- Front half of a splash cover round a drone's pump. Datum: the middle of the pump's folded metal cradle, on its underside, in the plane where the halves meet; y up, z forward, x across, in mm.
- Cradle: an upright with its face at z 61.5, with M4 nuts at x ±54, y 20 and y 88.
- Pump: on rubber mounts, reaching x ±54, z 50 and y 145.
- A flow meter, 28 across, leaves forward at x 0, y 107, and moves with the pump.
- Three leads, 3 each, leave at x −24, y 44. They run unbroken from the pump, up a landing leg and into the frame.
- Two tube clamps under the cradle, at x ±25, each 20 wide and reaching z 19. Their tube runs across at z 0, with its top at y −6.5.
- Heads of the pump's mount screws under the cradle, at x ±46, z 34, reaching down to y −2.2.
- Landing legs leave 300 across.
- Spray, mud and sun; removed for pump service. 300 a year.

The cover has to shed spray and come off easily; it carries nothing. So it is a plain tray, moulded in ASA for the sun, with a 2.5 mm wall. It is 64 mm deep, which lays its front wall flat against the cradle's upright. Four M4 screws pull it there, through 4.5 mm holes, without bending it.

The tray is 194 mm wide and 168 mm high, and starts 6 mm below the cradle. That leaves about 14 mm above the pump, which needs room to shake on its mounts. The meter's hole is 32 mm, 2 mm clear all round for the same reason. The leads get a 12 mm hole. It is closed, and the leads still run unbroken, so the tray as drawn does not come off: unscrewed, it stays threaded on them. Before it is made, the leads' designer must give each lead a sealed joint, in front of the tray, with the plug on the pump's side and the socket on the frame's. Plugs 8, 7 and 6 mm across can't be mixed up. At most 25 mm long, and staggered by 30 mm along the leads, they pass the hole one by one: the largest leaves 4 mm beside it, where the other two leads, 3 mm each, lie next to each other. Once they are unplugged, the tray draws off over them.

A notch in the bottom, 74 mm wide at the seam, passes both tube clamps and lets water drain. A raised lip, 3 mm wide, runs along the seam's top and sides, and a rib crosses each side wall. The walls taper by 1.5°, so the tray leaves the mould straight.

The part in CadQuery (millimetres):

```python
"""Pump box front."""

import cadquery as cq

DRAFT = 1  # of moulded walls, degrees
WALL = 2.5  # of covers and housings
SHEET = 1.9
CLEAR = {3: 3.4, 4: 4.5, 5: 5.5, 6: 6.6}
BAR_W = 38
BAR_L = 20
BOX, BOX_DROP, BOX_CHAMFER, BOX_LIP, BOX_RIB_Z = (64, 194, 168), 6, 11, (1.2, 3), 68
CRADLE_CLAMP_Y = 25
BOX_SCREWS = [(y, z) for y in (-54, 54) for z in (20, 88)]
BUFFER = 15
PUMP_Z = SHEET + BUFFER
INLET_Z = 90
PUMP_CABLE, PUMP_CABLE_D = (24, 44), 12  # the leads' hole: how far toward -x and how high, and its diameter, which passes a plug of 8 beside two leads of 3


def outline(points, radius):
    """A polygon with rounded corners."""
    return cq.Sketch().polygon([*points, points[0]]).vertices().fillet(radius).reset()


def box_body(inset):
    """Half of the box, drawn along z from the seam, with y up."""
    depth, half, low, high = BOX[0] - inset, BOX[1] / 2 - inset, inset - BOX_DROP, BOX[2] - BOX_DROP - inset
    cut = BOX_CHAMFER - 0.6 * inset
    profile = outline([(-half, low), (half, low), (half, high - cut), (half - cut, high), (cut - half, high), (-half, high - cut)], 6 - inset)
    return (
        cq.Workplane("XY")
        .placeSketch(profile)
        .extrude(depth, taper=1.5 * DRAFT)
        .faces(">Z")
        .edges()
        .fillet(4 - inset)
    )


def box_skin(ribbed):
    """A lip runs over the seam's top and sides, and a rib along each side of the front half."""
    proud, width = BOX_LIP
    skin = cq.Workplane("XY").box(2 * BOX[1], 2 * BOX[2], width, centered=(True, False, False))
    if ribbed:
        rib = (
            cq.Workplane("XY")
            .center(0, BOX_RIB_Z)
            .rect(2 * BOX[1], width + 1)
            .extrude(BOX[0] - 2 * width, taper=DRAFT)
        )
        skin = skin.union(rib)
    return skin.intersect(box_body(-proud)).union(box_body(0))


METER_D = 28
ribbed = True
ports = [(0, PUMP_Z + INLET_Z, METER_D + 4), (-PUMP_CABLE[0], PUMP_CABLE[1], PUMP_CABLE_D)]

notch = CRADLE_CLAMP_Y + BAR_L / 2 + 1
notch_cut = (
    cq.Workplane("XZ")
    .polyline([(-notch - 1, -1), (notch + 1, -1), (notch, BAR_W / 2 + 1), (-notch, BAR_W / 2 + 1)])
    .close()
    .extrude(BOX_DROP + 2)
)
holes = cq.Workplane("XY").pushPoints(BOX_SCREWS).circle(CLEAR[4] / 2).extrude(BOX[0] + 1)
for x, y, d in ports:
    holes = holes.union(cq.Workplane("XY").center(x, y).circle(d / 2).extrude(BOX[0] + 1))

result = box_skin(ribbed).cut(box_body(WALL)).cut(notch_cut).cut(holes)
```
